A glider's foam tailplane, 11.1 mm thick at its middle, is clamped between a hard seat below and a nut plate above by two nylon M4 screws, 24 mm apart fore and aft; this insert must keep the clamping off the foam and the tailplane square to the fuselage. The datum is the seat's upper face, midway between the screws: the seat is 44 mm long, 24 mm wide and 2.5 mm thick, and the nut plate's underside lies 11.1 mm above it. A screw breaks at about 500 N, which is the most it can press with; 2,000 inserts a year.

Foam creeps under a screw, so the force needs a solid way round it. Two sleeves rise from a plate to exactly 11.1 mm and meet the nut plate. They are 8 mm across at the foot and 7.8 at the top, where the ring round the 4.4 mm bore has 33 mm². Even 500 N presses it with only 15 MPa, which ABS stands.

The plate is 44 × 36 × 2 mm, to spread the tail's loads over the glued foam. Two rails on its underside flank the seat with 0.1 mm on each side. Along some 40 mm they let the tail turn by about 0.3° at most. At 2 mm they are shorter than the seat is thick, so they do not lift the plate.

It is injection moulded in one piece, with draft on sleeves, bores and rails.

The model, in FreeCAD:

```python
"""Tailplane plate. It lies on the seat at z = 0; its two sleeves reach through the tailplane to the nut plate."""

import math

import FreeCAD as App
import Part
from FreeCAD import Vector

TAIL_PAD = (35, 7, 5.55)  # only the last is used here: half the height from the seat to the nut plate
CLAMP_PITCH = 24
CLAMP_HOLE = 4.4
SEAT = (44, 24, 2.5)
POST_D = 8
TAIL_PLATE, RAIL = (44, 36, 2), (1.8, 2)  # its rails flank the seat and keep the tailplane square


def tail_screw_grid():
    return [Vector(-CLAMP_PITCH / 2, 0, 0), Vector(CLAMP_PITCH / 2, 0, 0)]


def plate_bores():
    return [Part.makeCone(CLAMP_HOLE / 2 + 0.1, CLAMP_HOLE / 2, 2 * TAIL_PAD[2], at) for at in tail_screw_grid()]


def slot_wire(half, r, y, z):
    """Slot outline along x, with its end arcs centred at x = -half and x = half."""
    a, b = Vector(-half, y - r, z), Vector(half, y - r, z)
    c, d = Vector(half, y + r, z), Vector(-half, y + r, z)
    return Part.Wire([
        Part.LineSegment(a, b).toShape(),
        Part.Arc(b, Vector(half + r, y, z), c).toShape(),
        Part.LineSegment(c, d).toShape(),
        Part.Arc(d, Vector(-half - r, y, z), a).toShape(),
    ])


def rail(y):
    half = (TAIL_PLATE[0] - 2 - RAIL[0]) / 2
    r = RAIL[0] / 2
    tip_r = r - RAIL[1] * math.tan(math.radians(1))
    return Part.makeLoft([slot_wire(half, r, y, 0), slot_wire(half, tip_r, y, -RAIL[1])], True, True)


plate = Part.makeBox(*TAIL_PLATE, Vector(-TAIL_PLATE[0] / 2, -TAIL_PLATE[1] / 2, 0))
plate = plate.makeFillet(2, [e for e in plate.Edges if e.BoundBox.ZLength > TAIL_PLATE[2] / 2])

posts = [Part.makeCone(POST_D / 2, POST_D / 2 - 0.1, 2 * TAIL_PAD[2], at) for at in tail_screw_grid()]
rail_y = (SEAT[1] + 0.2 + RAIL[0]) / 2
plate = plate.multiFuse(posts + [rail(-rail_y), rail(rail_y)]).removeSplitter()

for bore in plate_bores():
    plate = plate.cut(bore)

result = plate
Part.show(result)
```
